Background: in a robot's lift, a fixed mast guides a moving column, and a ball screw inside the mast drives it. Mast and screw must be parallel. This part carries both. Datum: the screw's axis; x and y in plan.

- Below: two bars 30 mm wide along x, at y = ±112, with M12 bolts through them at x = ±68.
- Above: the mast, a 90 × 140 mm box section, with M8 threads at (±39, ±40) and (±16, ±64), and 6 mm locating pins at (0, ±64).
- From below: the screw's bearing, with a 57 mm pilot, a 68 mm square flange with 8 mm chamfers at its corners, and four M6 screws on a 70 mm circle.
- Four rubber buffers, 25 mm across with M6 studs, at (±66, ±66), seated 10 mm above the bars.
- An M4 earth screw.
- Loads: 6 kN along the screw, 740 N m from the mast.
- Room: 200 × 300 mm. 300 a year.

What matters here is that the mast's seat is square to the screw's bore, and parallel to the face that the screw's bearing is bolted to. Everything else is a plate with holes, so I cut a 170 × 270 mm blank from 20 mm S235 by laser, and mill only what locates.

The mast's seat is a band 180 mm wide, faced 1 mm deep. It is cut in one set-up with the 57 mm bore and the two pin holes, so no re-clamping comes between mast and bore. The bearing's flange gets its own face from below, 88 mm across and 2 deep. This face sets the screw's direction more than the short bore does, and it is cut after the plate is turned over. So the plate then lies on parallels under the milled band, and the face must be parallel to the band within 0.02 mm.

The buffers sit in 30 mm pockets, 9 deep, which put their seats at the height asked for and leave them 2.5 mm all round to bulge.

Between the bars the plate is a beam. With 6 kN in the middle of 224 mm, the section through the bore, 113 mm wide and at least 17 thick, sees about 62 MPa. When the mast's 740 N m tip it toward a bar, half of them, 370 N m, bend the same section, which adds 68 MPa. Together that is 130 MPa, against a yield point of 225 for S235 of this thickness. The mast stiffens the plate there, so the true stress is lower.

The model, in FreeCAD:

```python
"""Lift foot. The mast's seat and dowel holes are cut in one set-up with the bore of the screw's bearing."""

import math
import FreeCAD as App
import Part
from FreeCAD import Vector

PITCH = {3: 0.5, 4: 0.7, 5: 0.8, 6: 1, 8: 1.25, 10: 1.5, 12: 1.75, 16: 2}
CLEAR = {3: 3.4, 4: 4.5, 5: 5.5, 6: 6.6, 8: 9, 10: 11, 12: 13.5, 16: 17.5}
BASE_TOP = 130
LIFT_RANGE = (-10, 590)
COLUMN_BOTTOM = 245
BEARER, LIFT_FOOT, LIFT_FOOT_THICK, LIFT_EARTH = (30, 80), (170, 270), 20, (-20, -115)
LIFT_FLOOR = BASE_TOP + BEARER[1]
LIFT_TOP = LIFT_FLOOR + LIFT_FOOT_THICK
MAST_BAND, SUPPORT_SPOT = (180, 1), (88, 2)  # the foot is faced so wide and deep for the mast, and from below for the screw's bearing
LIFT_SEAT = LIFT_TOP - MAST_BAND[1]
LIFT_BOLT_X, LIFT_BOLT_Y = (-68, 68), 112
LIFT_BOLTS = [(x, side * LIFT_BOLT_Y) for x in LIFT_BOLT_X for side in (-1, 1)]
MAST_BOLTS = [(u * x, v * y) for x, y in ((39, 40), (16, 64)) for u in (-1, 1) for v in (-1, 1)]
MAST_PINS, MAST_PIN = [(0, -64), (0, 64)], (6, 20)
FOOT_BUFFERS = [(u * 66, v * 66) for u in (-1, 1) for v in (-1, 1)]
FOOT_BUFFER, BUFFER_POCKET = (25, 15), 30
BUFFER_SEAT = COLUMN_BOTTOM + LIFT_RANGE[0] - FOOT_BUFFER[1]
SUPPORT_D = 57
SUPPORT_CIRCLE = 70


def polar(d, count, start=0):
    return [(d / 2 * math.cos(a), d / 2 * math.sin(a)) for a in (math.radians(start + 360 * k / count) for k in range(count))]


def slab(wide, high, z0, z1):
    return Part.makeBox(wide, high, z1 - z0, Vector(-wide / 2, -high / 2, z0))


def hole(shape, d, z0, z1, at=((0, 0),)):
    return shape.cut([Part.makeCylinder(d / 2, z1 - z0, Vector(x, y, z0)) for x, y in at])


def tapped(shape, m, top, deep, at):
    """A blind thread from top, downward, with its core hole beyond."""
    shape = hole(shape, m, top - deep, top, at)
    return hole(shape, m - PITCH[m], top - deep - 3 * PITCH[m], top, at)


foot = slab(*LIFT_FOOT, 0, LIFT_FOOT_THICK)
foot = foot.makeFillet(10, [e for e in foot.Edges if abs(e.BoundBox.ZLength - LIFT_FOOT_THICK) < 0.01])
foot = foot.cut(slab(LIFT_FOOT[0], MAST_BAND[0], LIFT_SEAT - LIFT_FLOOR, LIFT_FOOT_THICK))
foot = hole(foot, SUPPORT_D, 0, LIFT_FOOT_THICK)
foot = hole(foot, SUPPORT_SPOT[0], 0, SUPPORT_SPOT[1])
foot = hole(foot, CLEAR[12], 0, LIFT_FOOT_THICK, LIFT_BOLTS)
foot = hole(foot, CLEAR[8], 0, LIFT_FOOT_THICK, MAST_BOLTS)
foot = hole(foot, MAST_PIN[0], LIFT_SEAT - LIFT_FLOOR - MAST_PIN[1] / 2, LIFT_FOOT_THICK, MAST_PINS)
foot = hole(foot, BUFFER_POCKET, BUFFER_SEAT - LIFT_FLOOR, LIFT_FOOT_THICK, FOOT_BUFFERS)
foot = hole(foot, 6, 0, LIFT_FOOT_THICK, polar(SUPPORT_CIRCLE, 4, 45) + FOOT_BUFFERS)
foot = tapped(foot, 4, LIFT_FOOT_THICK, 9, [LIFT_EARTH])

result = foot.removeSplitter()
Part.show(result)
```
